On the right of the robot's elbow a window gives access to the wiring. We need a closure for it that also brings the arm's cable conduit inside.

Datum: the elbow's pivot axis, x forward, z up, distances outward from the machined pad. The window spans about x 135 to 273, z −9 to 53, and the pad about x 110 to 295, z −36 to 72. M4 threads in the pad, as x/z: 138/62, 216/62, 284/62, 138/−25, 216/−22, 284/−18, 121/−9.

The corrugated conduit, 31 mm across, comes from behind and points forward. Its axis is 26 mm outside the pad at z 20, its end at x 232. It must lock in place against tugging, and its leads then turn inward. Two stacked cable couplers, held by two M3 screws at x 208 and 216, z 2, hang on the inner side. 200 a year, in a welding booth.

The leads must turn through 90° between conduit and window, in a bent passage that a plain mould could not release. At 200 a year I sinter the piece in PA12 and paint it, and the bend costs nothing extra.

The lid is 4 mm thick and stays 2.5 mm inside the pad's edge. The spout is 38 mm outside and 31.5 mm inside, which gives the conduit 0.5 mm of play and a wall of 3.25 mm. It bends on a 22 mm radius and ends in an 18 mm straight socket. Two slots across the socket take a clip whose legs lie in a corrugation, so a tug goes into the lid and not into the leads.

Inside, a 4 mm pad carries the couplers. It has two 4 mm holes for melted-in M3 inserts, because threads cut in nylon would not stand repeated service.

The part in build123d (millimetres):

```python
"""Elbow cover. The lid on the right side, with the spout that takes the conduit.

x and z are the brief's. y = 0 is the elbow's middle plane: the pad lies at y = -66, and outward is -y.
"""

import math
from types import SimpleNamespace as Sizes
from build123d import *

CLEAR = {3: 3.4, 4: 4.5, 5: 5.5, 6: 6.6, 8: 9, 10: 11}
HERE = [(0, 0)]


def grid(xs, ys):
    return [(x, y) for x in xs for y in ys]


def frame(x0, x1, y0, y1, r=0):
    """A rectangle as corners (x, y, radius)."""
    return [(x0, y0, r), (x1, y0, r), (x1, y1, r), (x0, y1, r)]


def side(way, at, about=(0, 0)):
    """The face that looks along way ("+X" to "-Z") at that coordinate; about is its origin in the other two.
    Its own x is the piece's x (on an X face: y), and its y follows from its normal."""
    k = "XYZ".index(way[1])
    origin, normal = list(about), [0, 0, 0]
    origin.insert(k, at)
    normal[k] = int(way[0] + "1")
    return Plane(origin, (0, 1, 0) if k == 0 else (1, 0, 0), normal)


def right(y, about=(0, 0)):
    """A face on the robot's right side; its own x and y are the piece's x and z."""
    return side("-Y", y, about)


def spots(plane, points=HERE, lift=0):
    """A place at each point of a face, lifted off it."""
    return [plane.location * Pos(x, y, lift) for x, y in points]


def outline(corners):
    """A face from corners (x, y) or (x, y, radius)."""
    face = Face(Wire.make_polygon([c[:2] for c in corners]))
    for x, y, r in (c for c in corners if len(c) > 2 and c[2]):
        face = face.fillet_2d(r, [min(face.vertices(), key=lambda v: math.hypot(v.X - x, v.Y - y))])
    return face if face.normal_at().Z > 0 else -face


def prism(corners, plane, height, taper=0):
    face = plane * outline(corners)
    return Solid.extrude_taper(face, plane.z_dir * height, taper) if taper else Solid.extrude(face, plane.z_dir * height)


def spun(profile, plane=Plane.XY):
    """A solid of revolution about the plane's normal, from corners (r, z) or (r, z, radius)."""
    return plane.location * Solid.revolve(Plane.XZ * outline(profile), 360, Axis.Z)


def post(plane, d, low, high, draft=0.0):
    """A round boss along the plane's normal: d across at high, and wider toward low by the draft."""
    wider = abs(high - low) * math.tan(math.radians(draft))
    return spun([(0, low), (d / 2 + wider, low), (d / 2, high), (0, high)], plane)


def remove(*solids):
    add(list(solids), mode=Mode.SUBTRACT, clean=False)


def join(*solids):
    for solid in solids:
        add(solid, clean=False)


ELBOW = Sizes(wall=6, nose=310, gap=1.5, pad=66, room=(84, 274), motor_well=134,
              right_pad=[(110, -18, 6), (126, -36, 6), (295, -27, 10), (295, 72, 10), (122, 72, 10), (110, 40, 20)], right_window=frame(134, 274, -10, 54, 12),
              right_screws=[(138, 62), (216, 62), (284, 62), (138, -25), (216, -22), (284, -18), (121, -9)], lid=4,
              left_pad=frame(82, 300, -33, 83, 14), left_window=frame(102, 274, -9, 59, 8), left_screws=grid((96.5, 285.5), (-18.5, 68.5)), hood=33, hood_wall=3,
              feet=(88, 238), foot_z=86, foot_d=56, foot_holes=16, feeder_hole=163, breather=(192, -52), plug=(138, -62), inlet=(260, 20), spout=(26, 38, 31.5, 18), grip=6, clip=11)
ELBOW_RIGHT = right(-ELBOW.pad)


def inset(corners, by):
    return offset(outline(corners), -by).face()


CONDUIT_D = 31
CLIP = Sizes(t=2, leg=2, bridge=3, barb=0.6, deep=2, play=0.1)


def clip_slots(d, plane):
    root = d / 2 - CLIP.deep
    return [prism(frame(-d, d, way * (root - CLIP.play), way * (root + CLIP.leg + CLIP.barb + CLIP.play)), plane.offset(-CLIP.play), CLIP.t + 2 * CLIP.play) for way in (-1, 1)]


SPOUT_X = ELBOW.inlet[0] - ELBOW.spout[0] + ELBOW.lid
SPOUT_CLIP = Plane((SPOUT_X - ELBOW.clip, -ELBOW.pad - ELBOW.spout[0], ELBOW.inlet[1]), (0, 0, 1), (-1, 0, 0))
COUPLER = Sizes(half=8, ear=4, wide=35, t=7.5, ways=((12, 16), (27.5, 12)), plug=(5.5, 6, 10), key=1.5, holes=grid((-4, 4), (0,)), sink=3,
                elbow=(212, 2), pad=4, insert=(4, 4), forearm=(-266, -33))
COUPLER_PAD = Plane((COUPLER.elbow[0], COUPLER.pad - ELBOW.pad, COUPLER.elbow[1]), (-1, 0, 0), (0, 1, 0))

e, (reach, outside, bore, socket) = ELBOW, ELBOW.spout
x, z = e.inlet
bend = Axis((x - reach + e.lid, -e.pad - e.lid, z), (0, 0, 1))
mouth = side("-X", x - reach + e.lid, (-e.pad - reach, z))
with BuildPart() as part:
    extrude(ELBOW_RIGHT * inset(e.right_pad, 2.5), e.lid, dir=(0, -1, 0))
    chamfer(part.faces().sort_by(Axis.Y)[0].edges(), 1)
    for d, change in ((outside, join), (bore, remove)):
        start = right(-e.pad - e.lid, e.inlet)
        change(Solid.revolve(Face(Wire.make_circle(d / 2, start)), 90, bend.reverse()), post(mouth, d, 0, socket + (d == bore)))
    remove(post(right(-e.pad, e.inlet), bore, -1, e.lid), *clip_slots(CONDUIT_D, SPOUT_CLIP))
    remove(*[post(Plane(at), CLEAR[4], -1, e.lid + 1) for at in spots(ELBOW_RIGHT, e.right_screws)])
    join(prism(frame(-COUPLER.half - 1, COUPLER.half + 1, -COUPLER.ear - 1, COUPLER.wide, 2), COUPLER_PAD.offset(-COUPLER.pad), COUPLER.pad))
    remove(*[post(Plane(at), COUPLER.insert[0], -COUPLER.insert[1] - 1.5, 0) for at in spots(COUPLER_PAD, COUPLER.holes)])

result = part.part
```
